- The axle of a spring-driven crank in a transfer switch. The crank's two cheeks must turn as one with it, and a separate arm swings loosely on it.
- Datum: the middle plane between the cheeks, in mm along the axis.
- Cheeks: 4.76 thick, 12.00 bore, inner faces at ±5.5.
- Bushes, 8.01 bore when fitted: one from 12.5 to 17.66, the other from −24.5 to −29.66.
- Between the second bush and the cheeks run a loose 5 mm spacer and the arm, 4.76 thick with an 8.00 bore.
- A disc's rim passes between the cheeks, 12.9 from the axis.
- The crank swings 52° and stops hard, 5,000 times each way at most.
- Worst load: a motor jam puts 90 N m / 21.8 mm = 4.1 kN on the crank in the middle plane.
- Greased, in air up to 50 °C.
- Make 3,000 a year.

Every interface is round and on one axis, so this is a turned C45 bar, 47.1 mm long, with the cheeks pressed on from both ends.

A collar 15 mm in diameter and 11 mm wide sets the cheeks' distance and clears the passing rim by 5.4 mm. The seats beside it measure 12.02 mm for a press fit in the 12 mm bores. Outside each seat the axle is 11.5 mm, and a taper 0.5 mm long centres the cheek as it starts to press. The cheek has 0.5 mm of play before that, so the press tool must hold it square.

Both journals are 7.95 mm. The short one's shoulder stops 0.15 mm from its bush. The long one is 15.1 mm long and carries the arm, the spacer and the bush, with 0.35 mm of end play in that stack.

The long journal's shoulder is the weak section. In a jam its bush takes 36% of 4.1 kN, 12.7 mm away: 1,480 N x 12.7 mm / 49.3 mm³ = 380 N/mm². That is over the 340 N/mm² at which normalised C45 bar yields, so an axle of such bar may bend. It is therefore turned from 16 mm C45 bar that is bought quenched and tempered, which at this size yields at 490 N/mm² or more, 1.3 times the stress. A jam test must still show that the axle stays straight.

The model, in build123d:

```python
"""Crank axle. A cheek is pressed against each side of its collar; the cantilever arm swings on the longer journal."""

from collections import namedtuple
from build123d import *

def sizes(**named):
    """The sizes of one feature, by name."""
    return namedtuple("Sizes", named)(**named)


PLATE = 2.66
LINK_PLATE = 4.76
PRESS = 0.02
RUN = 0.05
EDGE_BREAK, LEAD = 0.2, 0.5
SPINE = 7.4
JOURNAL = 8
CLOSE_IN = 0.05  # a bush's bore loses 0.04 of this as it is pressed in
SMALL_BUSH = sizes(bore=JOURNAL + CLOSE_IN, seat=12, flange=16, height=2.5)
MECH_OUT, MECH_IN, MECH_INSET = 27, 15, 23
SLIDER_Z = SPINE / 2 - MECH_INSET
CRANK_SEAT = 12
CRANK_COLLAR = 15
CHEEK_GAP = 11
END_PLAY = 0.15
THRUST = SMALL_BUSH.height + END_PLAY  # from a plate to the shoulder that runs against its bush


def outline(points, mode=Mode.ADD):
    """A polygon, whichever way its corners run."""
    area = sum(a[0] * b[1] - b[0] * a[1] for a, b in zip(points, points[1:] + points[:1]))
    Polygon(*(points if area > 0 else points[::-1]), align=None, mode=mode)


def turned(start, *steps, lead=0, edges=0):
    """Round steps (diameter, end) along z, with a lead-in at both ends. With edges, shoulders are chamfered and low steps tapered."""
    points, z = [], start
    for d, end in steps:
        r, rise = d / 2, d / 2 - points[-1][0] if points else 0
        shoulder = abs(rise) > 3 * edges
        if edges and rise > 0:
            points += [(r - edges, z), (r, z + edges), (r, end)] if shoulder else [(r, z + 2 * rise), (r, end)]
        elif edges and rise < 0:
            points[-1:] = [(r - rise, z - edges), (r - rise - edges, z), (r, z), (r, end)] if shoulder else [(r - rise, z + 2 * rise), (r, z), (r, end)]
        else:
            points += [(r, z), (r, end)]
        z = end
    if lead:
        first, last = points[0][0], points[-1][0]
        points = [(first - lead, start), (first, start + lead), *points[1:-1], (last, z - lead), (last - lead, z)]
    with BuildSketch(Plane.XZ) as half:
        outline([(0, start), *points, (0, z)])
    revolve(half.sketch, Axis.Z)


# Turned from 16 mm C45 bar, quenched and tempered: a jam would bend a normalised one at the long journal's shoulder
journal, pilot, seat, seat_end = JOURNAL - RUN, CRANK_SEAT - LEAD, CRANK_SEAT + PRESS, CHEEK_GAP / 2 + LINK_PLATE + 2 * LEAD
with BuildPart() as part:
    turned(EDGE_BREAK - MECH_OUT - PLATE, (journal, SLIDER_Z + LINK_PLATE + END_PLAY), (pilot, -seat_end), (seat, -CHEEK_GAP / 2),
           (CRANK_COLLAR, CHEEK_GAP / 2), (seat, seat_end), (pilot, MECH_IN - THRUST), (journal, MECH_IN + PLATE), lead=LEAD, edges=EDGE_BREAK)

result = part.part
```
